The robot's trunk is a box 194 mm wide and 114 mm deep over its covers, which are 3 mm thick. Its upright corners are rounded outside to a radius of 25 mm at the front and 28 mm at the back. Design one plate that closes its bottom and, turned over, its top. Ten a year.

Each plate carries two motors inside the trunk, 47 mm either side of centre. A motor has a 52 mm pilot and six M4 screws on a 64 mm circle, whose length suits a 4 mm thickness. Its face is 72 mm across and widens to 77 mm; 4.2 mm further in, the body is 91.5 mm.

Upright plates stand against the front and back edges, 51 mm from centre, with M3 screws at 28 and 62 mm either side. Behind the motors pass two cable grommets of 12 mm (15 mm either side, 42.5 mm back) and, at the top, an M6 lifting eye (41 mm back).

A limb tilts its motor seat with up to 33.5 Nm + 250 N x 13.5 mm = 37 Nm.

The motor screws want 4 mm, but M3 threads in the edges want more. I start from 8 mm plate in 6061 and thin only the middle: a band 70 mm deep is milled to 4 mm, which leaves thick rails along front and back. They stiffen the plate, hold four M3 threads each, 8 mm deep, and give the lifting eye its full 8 mm of thread.

Round each motor a 78 mm pocket cuts into the rails. The motor's face and cone fit in it, and the body stays 0.2 mm clear of the rail.

Each pilot bore is 52 mm. Under 37 Nm the most loaded of six M4 screws pulls 37 / (3 x 0.032) = 385 N, which is light.

The outline is 187.4 x 102 mm, 0.3 mm inside the covers. All pockets and bores are milled from one side in one set-up, so the two motor axes stay parallel. The bottom plate has the eye's hole too, unused, so that one piece serves both ends.

The part in CadQuery (millimetres):

```python
"""End plate. Pelvis and shoulder plate: z = 0 is the outer face."""

import cadquery as cq

YAW_X = 47                                          # hip and shoulder yaw axes, from the middle
PITCH = {2: 0.4, 2.5: 0.45, 3: 0.5, 4: 0.7, 5: 0.8, 6: 1, 8: 1.25}
CLEAR = {2: 2.2, 2.5: 2.7, 3: 3.4, 4: 4.3, 5: 5.3}
LEAD = 0.3                                          # lead-in chamfer
MOUNT_PCD = 64
PILOT_D = 52
MOUNT_T = 4                                         # a plate that a module is screwed to
TRUNK_W = 194
TRUNK_D = 114
FRONT_R = 25
BACK_R = 28
COVER_T = 3
END_T = 8
END_RELIEF = 35
MODULE_ROOM = 78
END_SCREWS_X = (-62, -28, 28, 62)
FRAME_T = 3
HARNESS_HOLES = [(-15, 42.5), (15, 42.5)]
EYE_Y = 41
GROMMET_D = 12
COVER_IN = TRUNK_D / 2 - COVER_T
FRAME_IN = COVER_IN - FRAME_T


def tap(body, face, points, d, depth):
    """Blind tapped holes, drilled two pitches deeper than the thread."""
    return (
        body.copyWorkplane(cq.Workplane(face))
        .pushPoints(points).hole(d, depth)
        .pushPoints(points).hole(round(d - PITCH[d], 1), depth + 2 * PITCH[d])
    )


def trunk_block(height, inset=0):
    """The trunk outline, drawn in by the inset and raised from z = 0."""
    return (
        cq.Workplane("XY")
        .box(TRUNK_W - 2 * inset, TRUNK_D - 2 * inset, height, centered=(True, True, False))
        .edges("|Z and <Y").fillet(FRONT_R - inset)
        .edges("|Z and >Y").fillet(BACK_R - inset)
    )


yaw_axes = [(-YAW_X, 0), (YAW_X, 0)]
top = cq.Workplane("XY", origin=(0, 0, END_T))
floor = cq.Workplane("XY", origin=(0, 0, MOUNT_T))

plate = (
    trunk_block(END_T, COVER_T + 0.3)
    .intersect(cq.Workplane("XY").rect(TRUNK_W, 2 * FRAME_IN).extrude(END_T))
    .cut(floor.rect(2 * TRUNK_W, 2 * END_RELIEF).extrude(END_T - MOUNT_T))
    .copyWorkplane(top)
    .pushPoints(yaw_axes).hole(MODULE_ROOM, END_T - MOUNT_T)
    .copyWorkplane(floor)
    .pushPoints(yaw_axes).cskHole(PILOT_D, PILOT_D + 2 * LEAD, 90, MOUNT_T)
)
for x in (-YAW_X, YAW_X):
    plate = (
        plate.copyWorkplane(cq.Workplane("XY", origin=(x, 0, MOUNT_T)))
        .polarArray(MOUNT_PCD / 2, 0, 360, 6).hole(CLEAR[4], MOUNT_T)
    )
plate = (
    plate.copyWorkplane(top)
    .pushPoints(HARNESS_HOLES).hole(GROMMET_D, END_T)
    .pushPoints([(0, EYE_Y)]).hole(6, END_T)
)
for way in (-1, 1):
    edge = cq.Plane(origin=(0, way * FRAME_IN, END_T / 2), xDir=(1, 0, 0), normal=(0, way, 0))
    plate = tap(plate, edge, [(x, 0) for x in END_SCREWS_X], 3, 8)

result = plate
```
